A robot's cast torso has a service opening on its sloping chest. We need the lid. Datum: the middle of the milled face round the opening, X across, Y up the slope.

1. The face is a ten-sided outline, 250 mm wide and 138 mm high, with its corners at (0, ±69), (±92, 66), (±125, 46), (±125, −52) and (±112, −66). The opening inside is about 216 × 104 mm.
2. Eight M4 threads: (±40, −60), (±115, −50), (±116, 41) and (±50, 59).
3. A rubber gasket, 1 mm thick, lies between.
4. Someone may lean on the lid with 100 N.
5. It is seen from the front, indoors, beside white painted castings.
6. 150 a year.

The lid is flat and its outline is irregular, so laser cutting suits it and needs no tool. I use 2 mm DC01 sheet, powder coated white to match the castings.

The outline follows the milled face but stays 0.5 mm inside it all round, so a small offset in fitting never leaves an edge standing out. The corners are rounded to 8 mm.

With 100 N at the middle of the opening, a 2 mm plate gives way by about 0.1 mm, which the gasket follows. The eight holes are 4.5 mm, wide enough for M4 screws to find threads tapped in a casting.

There are no bends or stiffeners. The screws stand at most 100 mm apart and hold the sheet down on the rubber.

The part in CadQuery (millimetres):

```python
"""Chest plate."""

import cadquery as cq

CLEAR = {2: 2.4, 2.5: 2.9, 3: 3.4, 4: 4.5, 5: 5.5, 6: 6.6, 8: 9, 16: 18}
RIM_SCREW = 4
CHEST_OUTLINE = [(-112, -66), (0, -69), (112, -66), (125, -52), (125, 46), (92, 66), (0, 69), (-92, 66), (-125, 46), (-125, -52)]
CHEST_SCREWS = [(side * x, y) for side in (1, -1) for x, y in ((40, -60), (115, -50), (116, 41), (50, 59))]
PLATE = 2


def chest_outline(inset=0):
    wide, high = (max(p[k] for p in CHEST_OUTLINE) for k in (0, 1))
    points = [(x * (1 - inset / wide), y * (1 - inset / high)) for x, y in CHEST_OUTLINE]
    return cq.Sketch().polygon([*points, points[0]]).vertices().fillet(8).reset()


plate = (
    cq.Workplane("XY")
    .placeSketch(chest_outline(0.5))
    .extrude(PLATE)
    .faces(">Z")
    .workplane(origin=(0, 0, PLATE))
    .pushPoints(CHEST_SCREWS)
    .hole(CLEAR[RIM_SCREW])
)

result = plate
```
